The front of an IP65 home battery case needs a sealing frame for a removable cover, with heights taken from the ground and sideways positions from the module's middle. The case walls' inner faces are 215.5 mm left and 247.5 mm right, each with locating tenons 12 mm high and 1.5 mm thick at 110 and 400; floor and top have their upper faces at 42.5 and 490, cell rows from 44.2 to 473.8 must pass through, and the gasket covers 233 left to 265 right and 25 to 488. The cover has M4 screws 225 left and 257 right at 35, 177, 319 and 461, and hangs on 4 mm pins with 7 mm heads 228 left and 260 right at 435, lifting 2.5 mm at most; side covers, inner faces at 268.5, need M4 threads 9.5 mm behind the sealing face at 69, 269 and 469; the top carries 1,000 N, on feet 24 mm wide that stand just inside the side walls, their middles 203 left and 235 right; 10,000 a year.

One flat face has to take the whole gasket, so the frame is a single sheet, 536 mm wide and 469 mm high, with no joint across the seal. It is 1.5 mm DC01, pierced, notched and folded in a progressive die.

The opening runs from 42.5 to 475.5 mm and leaves the cell rows 1.7 mm above and below. Its upper corners have a 20 mm radius, because they lead a load on the top into the walls; the lower ones have 2 mm. Notches beside the opening take the walls' tenons with 0.15 mm of play.

The cover's screws pass through 4.5 mm holes. Each hanging pin rests in a 4.3 mm seat that runs into a 7.6 mm hole 2.5 mm higher, so the 7 mm head comes free with that lift.

Six tabs, 20 mm wide, fold back at the sides to hold clinch nuts for the side covers. A 14 mm ledge folds back at the top left.

The part in CadQuery (millimetres):

```python
"""Case frame. The sealing face lies on y = 0."""

import cadquery as cq

WIDTH, HEIGHT, DEPTH = 540, 490, 240
FRONT = -DEPTH / 2
SHEET = 1.5  # case and side covers; also their inside bend radius
RELIEF = 2
CLEAR = {3: 3.4, 4: 4.5, 5: 5.5, 6: 6.6, 8: 9}
CLINCH_HOLE = {3: 4.2, 4: 5.4, 5: 6.4, 6: 8.7}
COVER_DEEP = 60
RIM_Y = FRONT + COVER_DEEP
CASE_X, CASE_W = 16, 466  # off centre, so that the left cable channel is the wide one
CASE_LEFT, CASE_RIGHT = CASE_X - CASE_W / 2, CASE_X + CASE_W / 2
INNER_LEFT, INNER_RIGHT = CASE_LEFT + SHEET, CASE_RIGHT - SHEET  # the walls lie on the cut edges of top and floor
TENON_W, TENON_Z, TENON_PLAY = 12, (110, 400), 0.15  # on the walls' front edges, to locate the frame
CASE_FLOOR = 41  # clears the handles of a module below
GASKET_GAP = 3.5
GASKET_W = 16
FRAME_Y = RIM_Y + GASKET_GAP  # sealing face of the case
OPENING_TOP, OPENING_R = HEIGHT - 14.5, 2
HAUNCH_R = 20  # the frame's upper corners carry a load on the top into the walls
FRAME_HALF, FRAME_LOW = WIDTH / 2 - SHEET - 0.5, CASE_FLOOR - GASKET_W - 4
FRAME_LEDGE = 14  # folded back over the left channel
TAB_W, TAB_L = 20, 19  # carry the nuts of the side screws
LID_SCREWS = [(x, z) for x in (CASE_LEFT - GASKET_W / 2, CASE_RIGHT + GASKET_W / 2) for z in (35, 177, 319, 461)]  # all in the side channels
LID_PINS = [(CASE_X + s * (CASE_W / 2 + 11), 435) for s in (-1, 1)]  # the unscrewed cover hangs on them
KEYHOLE_D, KEYHOLE_SEAT, HANG_LIFT = 7.6, 4.3, 2.5  # the covers lift off within the gap under a module above
SIDE_SCREW_Y, SIDE_SCREW_Z = -47, (69, 269, 469)


def span(x0, x1, z0, z1):
    """A rectangle between its edges, as thick as the sheet."""
    return (
        cq.Workplane("XZ")
        .moveTo((x0 + x1) / 2, (z0 + z1) / 2)
        .rect(x1 - x0, z1 - z0)
        .extrude(-SHEET)
    )


def slots(places, w, h):
    """Rectangular cutters for the sheet."""
    return cq.Workplane("XZ").pushPoints(places).rect(w, h).extrude(-SHEET)


def holes(places, d):
    """Round cutters for the sheet."""
    return cq.Workplane("XZ").pushPoints(places).circle(d / 2).extrude(-SHEET)


def opening(top_radius):
    """The way into the case."""
    return (
        span(INNER_LEFT, INNER_RIGHT, CASE_FLOOR + SHEET, OPENING_TOP)
        .edges("|Y").edges("<Z").fillet(OPENING_R)
        .edges("|Y").edges(">Z").fillet(top_radius)
    )


tab_x, ledge_end = WIDTH / 2 - SHEET, CASE_LEFT - RELIEF
bend = 2 * SHEET  # outside radius of the folds

frame = (
    span(-FRAME_HALF, FRAME_HALF, FRAME_LOW, HEIGHT)
    .cut(opening(HAUNCH_R))
    .cut(span(-FRAME_HALF, CASE_LEFT, HEIGHT - 2 * RELIEF, HEIGHT))
    .cut(slots([(s * tab_x, z) for s in (-1, 1) for z in SIDE_SCREW_Z], 4 * RELIEF, TAB_W + 2 * RELIEF))
    .cut(slots([(x, z) for x in (INNER_LEFT, INNER_RIGHT) for z in TENON_Z], 2 * (SHEET + TENON_PLAY), TENON_W + 2 * TENON_PLAY))
    .cut(holes(LID_SCREWS, CLEAR[4]))
    .cut(holes(LID_PINS, KEYHOLE_SEAT))
    .cut(holes([(x, z + HANG_LIFT) for x, z in LID_PINS], KEYHOLE_D))
)

ledge = (
    cq.Workplane("YZ", origin=(-FRAME_HALF, 0, 0))
    .moveTo(0, HEIGHT - 2 * RELIEF)
    .lineTo(0, HEIGHT - bend)
    .tangentArcPoint((bend, bend))
    .lineTo(FRAME_LEDGE, HEIGHT)
    .lineTo(FRAME_LEDGE, HEIGHT - SHEET)
    .lineTo(bend, HEIGHT - SHEET)
    .tangentArcPoint((-SHEET, -SHEET))
    .lineTo(SHEET, HEIGHT - 2 * RELIEF)
    .close()
    .extrude(ledge_end + FRAME_HALF)
)
frame = frame.union(ledge)

tab = (
    cq.Workplane("XY")
    .moveTo(tab_x - 2 * RELIEF, 0)
    .lineTo(tab_x - bend, 0)
    .tangentArcPoint((bend, bend))
    .lineTo(tab_x, TAB_L)
    .lineTo(tab_x - SHEET, TAB_L)
    .lineTo(tab_x - SHEET, bend)
    .tangentArcPoint((-SHEET, -SHEET))
    .lineTo(tab_x - 2 * RELIEF, SHEET)
    .close()
    .extrude(TAB_W / 2, both=True)
)
for z in SIDE_SCREW_Z:
    frame = frame.union(tab.translate((0, 0, z))).union(tab.mirror("YZ").translate((0, 0, z)))

side_holes = (
    cq.Workplane("YZ")
    .pushPoints([(SIDE_SCREW_Y - FRAME_Y, z) for z in SIDE_SCREW_Z])
    .circle(CLINCH_HOLE[4] / 2)
    .extrude(tab_x, both=True)
)

result = frame.cut(side_holes)
```
